- Closes one of six gaps round a drone's electronics bay, and keeps the bay's two plates from sliding over each other when an arm bends them.
- Datum: the panel's centre.
- Plates above and below: flat faces at ±22 mm. The upper has one 3.6 mm hole at the middle, the lower has two at 30 mm to either side. All three lie on the panel's mid-plane, and the plates reach 6 mm beyond it.
- Arm clamps at both ends leave 86.4 mm.
- A thin film of 82 × 40 mm is bonded to the inner face and keeps the spray out.
- Each arm brings up to 39 N m into the plates.
- Mass is critical. Spray and rinsing water reach the outside.
- Number needed: 1,200 a year.

This is a shear tie, and the film already keeps the spray out, so I make it a small truss instead of a closed wall.

The blank is 6061 flat bar, 86 × 44 × 6 mm. Its length leaves 0.2 mm to the clamp corner at each end. The 6 mm thickness comes from the screws: M3 threads tapped into the edges keep 1.5 mm of metal on either side.

Milling opens a 26 × 32 mm window in the middle and a 19 × 32 mm one on each side. A 4 mm diagonal crosses each side window and carries the shear. The windows take away almost half of the metal. The rims above and below stay 6 mm deep, which gives an M3 × 8 screw through a 3 mm plate its full 5 mm of thread.

Window corners have a 1.6 mm radius for the cutter. The flat inner face takes the film's adhesive, and the piece is anodised.

The model, in CadQuery:

```python
"""Side panel."""

import math
import cadquery as cq

SIDES = (1, -1)

HALF_GAP = 22
PANEL_T = 6
PANEL_HALF = 43
PANEL_FOOT = 30
WINDOW_HALF = 13
WINDOW_HIGH = 16
TRUSS_FROM = 18.5
TRUSS_TO = 37.5
TRUSS_BAR = 4
WINDOW_CORNER = 1.6
TAP = 3
TAP_DEPTH = 8  # opens into the windows

slant = math.atan2(2 * WINDOW_HIGH, TRUSS_TO - TRUSS_FROM)
bar_y = TRUSS_BAR / 2 / math.sin(slant)
bar_z = TRUSS_BAR / 2 / math.cos(slant)

# a middle window, and two triangles either side of each diagonal bar
windows = cq.Workplane("YZ").rect(2 * WINDOW_HALF, 2 * WINDOW_HIGH)
for s in SIDES:
    windows = (
        windows
        .polyline([
            (s * TRUSS_FROM, -WINDOW_HIGH),
            (s * (TRUSS_TO - bar_y), -WINDOW_HIGH),
            (s * TRUSS_FROM, WINDOW_HIGH - bar_z),
        ]).close()
        .polyline([
            (s * TRUSS_TO, WINDOW_HIGH),
            (s * (TRUSS_FROM + bar_y), WINDOW_HIGH),
            (s * TRUSS_TO, -WINDOW_HIGH + bar_z),
        ]).close()
    )
windows = windows.extrude(PANEL_T, both=True).edges("|X").fillet(WINDOW_CORNER)

top_hole = cq.Workplane("XY", origin=(0, 0, HALF_GAP)).circle(TAP / 2).extrude(-TAP_DEPTH)
foot_holes = (
    cq.Workplane("XY", origin=(0, 0, -HALF_GAP))
    .pushPoints([(0, s * PANEL_FOOT) for s in SIDES])
    .circle(TAP / 2)
    .extrude(TAP_DEPTH)
)

result = (
    cq.Workplane("XY")
    .box(PANEL_T, 2 * PANEL_HALF, 2 * HALF_GAP)
    .cut(windows)
    .cut(top_hole)
    .cut(foot_holes)
)
```
